- Bearing for a small reset knob in the middle of an acrylic gauge window. Knob and stem must turn smoothly without rubbing on the plastic.
- Datum: the window's outer face at the hole, heights positive outward.
- Window: 1.2 mm thick, 5.5 mm hole, flat over 11 mm diameter outside. Acrylic cracks under lasting tension.
- Knob stem: 4.00 mm diameter. Its 6.5 mm head lies inside and is pulled outward to -1.35 mm.
- Knob spring: 5.1 mm outside, 4.3 mm inside, pressing inward with about 1.1 N at +1.4 mm.
- Knob: a 5.4 mm pocket round the spring, in a 6.7 mm neck that ends at +0.7 mm. When pressed, the knob must land on something other than the window.
- The knob should need about 1 N mm to turn.
- Visible from outside, handled daily, 10 to 40 °C.
- 3,000 a year.

The spring pulls the stem's head against the inner end of this bush and presses on its outer end. Both ends are therefore thrust faces. With about 1.1 N at 2.4 mm radius and a friction of 0.2, each gives 0.5 N mm, together the 1 N mm wanted.

The inner end stands 0.15 mm beyond the window, so the wider head never touches acrylic. Outside, a 5.2 mm boss carries the spring up inside the knob's pocket. Round it lies a 10.6 mm flange, 0.6 mm thick. A pressed knob lands on it after 0.1 mm, and the push spreads over the window's flat.

A press fit would keep the acrylic in tension round the hole. The sleeve is 5.4 mm instead, which leaves 0.05 mm all round for adhesive. The bush is turned from free-cutting brass with a 4.03 mm bore, and nickel plated because it shows.

CAD program (build123d, mm):

```python
"""Window bush."""

from build123d import *

PLAY = 0.03
EDGE = 0.2
WINDOW_T = 1.2
WINDOW_HOLE = 5.5
GROMMET_D, GROMMET_T = 10.6, 0.6
GLUE_GAP, GROMMET_PROUD, BOSS_D, BOSS_H = 0.1, 0.15, 5.2, 0.8  # the bush is bonded into the window, and takes the knob's thrust at both ends
SHANK_D = 4


def turned(*corners):
    """A body of revolution about z, from the (diameter, z) corners of its section."""
    with BuildPart() as body:
        with BuildSketch(Plane.XZ):
            Polygon(*[(d / 2, z) for d, z in corners], align=None)
        revolve(axis=Axis.Z)
    return body.part


end, sleeve, top = -WINDOW_T - GROMMET_PROUD, WINDOW_HOLE - GLUE_GAP, GROMMET_T + BOSS_H
with BuildPart() as bush:
    add(turned((0, end), (sleeve, end), (sleeve, 0), (GROMMET_D, 0), (GROMMET_D, GROMMET_T - EDGE), (GROMMET_D - 2 * EDGE, GROMMET_T), (BOSS_D, GROMMET_T), (BOSS_D, top), (0, top)))
    Hole((SHANK_D + PLAY) / 2)

result = bush.part
```
